This screw turns a motor's rotation into the lift of an electrode in a variable vacuum capacitor. A bronze nut rotates; the screw only slides. Sizes are in mm, heights from the top of the lead tube it is fixed to, at the bottom of the stroke.

- Lead tube: 13.92 across, M6 thread 10.5 deep.
- Nut: threaded from height 21.3 to 31.3, to suit the screw.
- A fixed floor with a 9.3 hole has its underside at 17.3. The screw passes through and must stop against it after 14.3 of lift.
- Upper end: at 31.3, takes an M4 x 6 flanged screw as the lower stop.
- Load: up to 180 N, always downward.
- One mm of lift is 40 pF. A 1.8° motor step may change 0.5 pF at most.
- It must hold its height with the motor off.
- It is greased, for 40,000 strokes.
- Quantity: 1,000 a year.

Fine steps and holding without power both ask for a small pitch. I chose M8 x 1: one 1.8° step lifts 1/200 mm, or 0.2 pF. A 2 mm pitch would still meet the step, but its lead angle of 5.4° is close to the friction angle of 5.7° at a friction of 0.1. Here it is 2.5°. The thread holds while friction stays above about 0.04, to be tested with grease and carbon coating.

The screw is turned from stainless steel. Its 12 mm shoulder cannot pass the 9.3 hole. It is 3 mm high, so it meets the floor after 17.3 − 3 = 14.3 mm. Flats 10 mm across take the spanner.

The M8 thread starts at height 5. At full lift the nut reaches down to 7 on the screw, still on full thread.

The M6 stud has a 4.6 mm relief under the shoulder, so the shoulder seats. There the pull gives 180 / 16.6 = 11 MPa.

CAD program (CadQuery, mm):

```python
"""Lead screw."""

import cadquery as cq

PITCH = {3: 0.5, 4: 0.7, 5: 0.8, 6: 1, 8: 1}  # the lead screw is M8 fine
FIXED_T = 9
TAPPED = {3: (6.3, 7.1), 4: (7.2, 8.6), 5: (6.4, 7.7), 6: (10.5, 12.2)}  # depths of tap and drill
STRIP_H = 14
END_GAP = 2.2
STRIP_SUNK = 0.3
STROKE, OVERLAP = 14.3, STRIP_H - STRIP_SUNK - END_GAP
MOVING_Z = FIXED_T + OVERLAP + 2 * END_GAP
MOVING_T = 2
CUFF = 1.5
CUFF_LEAD_IN = 0.8
SOCKET_H = 2
SEAT = CUFF + CUFF_LEAD_IN
BELLOWS_Z = MOVING_Z + MOVING_T
TUBE_L = 52
SPANNER_H = 3
TUBE_Z = BELLOWS_Z + SEAT - SOCKET_H
TUBE_TOP = TUBE_Z + TUBE_L
LEAD_D = 8
STUD_D = 6
STUD_L = 9
STUD_RELIEF = (4.6, 2)
THREAD_LEAD_IN = 0.8
SHOULDER_D, SHOULDER_FLATS = 12, 10
FLOOR_T = 2
FLOOR_Z = TUBE_TOP + SPANNER_H + STROKE  # the floor's underside is the stop at least capacitance
BEARING_H = 5.5
BEARING_Z = FLOOR_Z + FLOOR_T
NUT_SPIGOT = 3.5
NUT_THREAD_L = 10
NUT_Z = BEARING_Z + BEARING_H - NUT_SPIGOT
STOP_Z = NUT_Z + NUT_THREAD_L  # the step in the nut is the stop at most capacitance; the motor homes on it slowly
LEAD_L = STOP_Z - TUBE_TOP


def tapped(piece, size, depths=None):
    """A blind tapped hole, down from the middle of the top of a piece."""
    thread, drill = depths or TAPPED[size]
    return (
        piece.faces(">Z").workplane().hole(size, thread)
        .faces(">Z").workplane().hole(size - PITCH[size], drill)
    )


def flats(piece, across, low, high):
    """Two flats on a piece, facing +y and -y."""
    sides = (
        cq.Workplane("XY", origin=(0, 0, low))
        .rarray(1, 2 * across, 1, 2)
        .rect(across, across)
        .extrude(high - low)
    )
    return piece.cut(sides)


neck, relief = STUD_RELIEF
lead = cq.Workplane("XY").circle(LEAD_D / 2).extrude(LEAD_L).faces(">Z").edges().chamfer(THREAD_LEAD_IN)
shoulder = flats(cq.Workplane("XY").circle(SHOULDER_D / 2).extrude(SPANNER_H), SHOULDER_FLATS, 0, SPANNER_H)
stud = (
    cq.Workplane("XY", origin=(0, 0, -STUD_L))
    .circle(STUD_D / 2)
    .extrude(STUD_L - relief)
    .faces("<Z")
    .edges()
    .chamfer(THREAD_LEAD_IN)
)
screw = lead.union(shoulder).union(cq.Workplane("XY").circle(neck / 2).extrude(-relief)).union(stud)

result = tapped(screw, 4)
```
